- Frames two sockets and a charge lamp in the side of a handheld tester and hides the board behind them.
- Datum: lengths from the lower end of the case's opening, heights from the board's component face, depths outward from the board's straight edge.
- Case opening: 50 mm long, from height -4 to 16.2. The case's outside lies at depth 7.6 at the lower end and 11.5 at the upper.
- Just beyond each end of the opening, a case rib begins at depth 2.1. The case halves close over the part from front and back.
- DC socket: length 7.5, height 5.5; needs 9.8 mm along by 11.8 mm high.
- Charge lamp: length 23.5, height 1; shines through 2 mm.
- Network jack: length 37, height 6.7, body 15.4 x 13.4 mm, face at depth 7.7. It stands on a board tongue 18.4 mm wide that reaches depth 6.
- Plugs are pushed in and pulled out daily.
- Make 4,000 a year.

Two of the faces are sunk and one stands out, so the part is a tray with a step. The main floor, 1.5 mm thick, lies 0.2 mm off the board's edge. Round the jack a second floor rises 6 mm further out, flush with the jack's face, and is hollow behind to take the board's tongue.

The floor runs 2 mm past each end of the surround as a flange. It sits between board and ribs, so the bezel needs no screws. The surround is 49 mm long with 1.4 mm walls, and follows the case's curve 0.3 mm below its surface.

The jack's window is 16 x 14 mm, which leaves 0.3 mm all round.

I mould it in black PC-ABS, parted at the back of the flange. Everything opens inward or outward, so two mould halves suffice.

CAD program (FreeCAD, mm):

```python
"""Left bezel. RJ45 jack, barrel socket 5.5 x 2.1 and the charge lamp.

Drawn in the tester's coordinates: the brief's zero is at x = -52.5, y = 24, z = 20.5.
Lengths run along +z, heights along +y and depths along -x.
"""

import math

import FreeCAD as App
import Part
from FreeCAD import Vector

SEAM, WAIST = 20, 155
GIRTH = (SEAM, 58.4, 66.65, 63, 0, 258.5, 4.5, 4.5)
SHOULDER = (44, 57.5, 65.8, 62, 1.5, 256, 4.5, 4.5)
BOARD_T = 1.6
MAIN_Y = 22.4
MAIN_TOP = MAIN_Y + BOARD_T
SOCKET_EDGE = 52.5
BEZEL_X, BEZEL_T, BEZEL_H = SOCKET_EDGE + 0.2, 1.5, 20
BEZEL_Z = (21, 70)  # z from and to
NETWORK_OUT, NETWORK_W = 6, 18.4  # the jack stands out on a tongue of the board, so that a finger reaches the plug's latch
POWER_Z = 28
LAMP_Z = 44
NETWORK_Z = 57.5


def outline(row, inset=0, deeper=0):
    """The left flank of the body, closed along x = 0."""
    y, foot, waist, head, z0, z1, bow0, bow1 = row
    foot, waist, head, z0, z1 = foot - inset, waist - inset, head - inset, z0 + inset, z1 - inset
    y += deeper
    low, high = Vector(-foot, y, z0 + bow0), Vector(-head, y, z1 - bow1)
    low_mid, high_mid = Vector(0, y, z0 + bow0), Vector(0, y, z1 - bow1)
    return Part.Wire([
        Part.Arc(low, Vector(-waist, y, WAIST), high).toShape(),
        Part.LineSegment(high, high_mid).toShape(),
        Part.LineSegment(high_mid, low_mid).toShape(),
        Part.LineSegment(low_mid, low).toShape(),
    ])


def rear_body(t, past):
    sections = [outline(GIRTH, t, -past), outline(GIRTH, t), outline(SHOULDER, t, -0.4 * t)]
    return Part.makeLoft(sections, True, True)


def rounded(middle, w, h, r):
    """A rectangle across x, w along z and h along y, with corner radius r."""
    a, b = w / 2, h / 2

    def p(u, v):
        return middle + Vector(0, v, u)

    if r == 0:
        return Part.makePolygon([p(-a, -b), p(a, -b), p(a, b), p(-a, b), p(-a, -b)])
    c = r * (1 - math.sqrt(0.5))
    curves = [
        Part.LineSegment(p(-a + r, -b), p(a - r, -b)),
        Part.Arc(p(a - r, -b), p(a - c, -b + c), p(a, -b + r)),
        Part.LineSegment(p(a, -b + r), p(a, b - r)),
        Part.Arc(p(a, b - r), p(a - c, b - c), p(a - r, b)),
        Part.LineSegment(p(a - r, b), p(-a + r, b)),
        Part.Arc(p(-a + r, b), p(-a + c, b - c), p(-a, b - r)),
        Part.LineSegment(p(-a, b - r), p(-a, -b + r)),
        Part.Arc(p(-a, -b + r), p(-a + c, -b + c), p(-a + r, -b)),
    ]
    return Part.Wire([curve.toShape() for curve in curves])


def tapered(middle, w, h, r, depth, taper):
    """A block from middle outwards, narrowing by taper degrees on every side."""
    d = depth * math.tan(math.radians(taper))
    near = rounded(middle, w, h, r)
    far = rounded(middle - Vector(depth, 0, 0), w - 2 * d, h - 2 * d, r - d if r else 0)
    return Part.makeLoft([near, far], True, True)


def jack_room(grow=0):
    """The hollow behind the left bezel's raised floor."""
    z0, z1 = NETWORK_Z - NETWORK_W / 2 - 1.5, BEZEL_Z[1] - 1.4
    return tapered(
        Vector(-BEZEL_X, SEAM + BEZEL_H / 2, (z0 + z1 - grow / 2) / 2),
        z1 - z0 + 1.5 * grow, BEZEL_H - 2.8 + grow, 0, NETWORK_OUT + grow, 0.5,
    )


windows = [(NETWORK_Z, 6.7, 16, 14), (POWER_Z, 5.5, 9.8, 11.8)]
rounds = [(LAMP_Z, 1, 2)]

z0, z1 = BEZEL_Z
middle = Vector(-BEZEL_X, SEAM + BEZEL_H / 2, (z0 + z1) / 2)

surround = tapered(middle, z1 - z0, BEZEL_H, 1.5, 14, 0.5).common(rear_body(0.3, 1))
plate = Part.makeBox(BEZEL_T, BEZEL_H, z1 - z0 + 4, Vector(-BEZEL_X - BEZEL_T, SEAM, z0 - 2))
recess = tapered(middle - Vector(BEZEL_T, 0, 0), z1 - z0 - 2.8, BEZEL_H - 2.8, 0.8, 14, -0.5)
surround = surround.fuse(plate).removeSplitter().cut(recess)
surround = surround.fuse(jack_room(BEZEL_T)).removeSplitter().cut(jack_room())

depth = BEZEL_T + NETWORK_OUT
for z, y, w, h in windows:
    surround = surround.cut(
        Part.makeBox(depth, h, w, Vector(-BEZEL_X - depth, MAIN_TOP + y - h / 2, z - w / 2))
    )
for z, y, d in rounds:
    surround = surround.cut(
        Part.makeCylinder(d / 2, depth, Vector(-BEZEL_X, MAIN_TOP + y, z), Vector(-1, 0, 0))
    )

result = surround.removeSplitter()
Part.show(result)
```
